A small air cylinder needs a plate or marking that gives its type, bore, stroke and highest pressure, readable from one side for the life of the machine. It goes on a stainless tube 27 mm across, which is plain for 25 mm to each side of its middle and has a raised ridge beyond; a switch strap may be tightened over it anywhere. Expect 0 to 60 °C, oily fingers and paper dust, and 4,000 pieces a year.

A strap has to pass over the marking, so it must be almost flat. A printed PET film 0.1 mm thick does that, bends easily round a 13.5 mm radius and withstands oil. It is die-cut and stuck on.

The film is 40 mm long, which leaves 5 mm to the ridge at each end, so no edge is lifted by it. It is 20 mm wide round the tube. That is 20 / 13.55 = 1.48 rad, or 85°, so all of the text can be seen from one side. The corners have a 1 mm radius, because a sharp corner is where a film starts to peel.

The part in build123d (millimetres):

```python
"""Label."""

from math import degrees
from build123d import *

BARREL_D = 27
LABEL_L, LABEL_W, LABEL_T, LABEL_R = 40, 20, 0.1, 1


def section(*points):
    """Half section of a round piece about z, from (diameter, z) points."""
    with BuildSketch(Plane.XZ) as half:
        with BuildLine():
            Polyline(*[(d / 2, z) for d, z in points], close=True)
        make_face()
    return half.sketch


def band(inner, outer, z, length):
    """Half section of a plain ring, bore or groove."""
    return section((inner, z), (outer, z), (outer, z + length), (inner, z + length))


r = BARREL_D / 2
wrap = degrees(LABEL_W / (r + LABEL_T / 2))
with BuildPart() as label:
    film = band(BARREL_D, BARREL_D + 2 * LABEL_T, -LABEL_L / 2, LABEL_L)
    revolve(film.rotate(Axis.Z, -wrap / 2), revolution_arc=wrap)
    fillet(label.edges().sort_by(SortBy.LENGTH)[:4], LABEL_R)

result = label.part
```
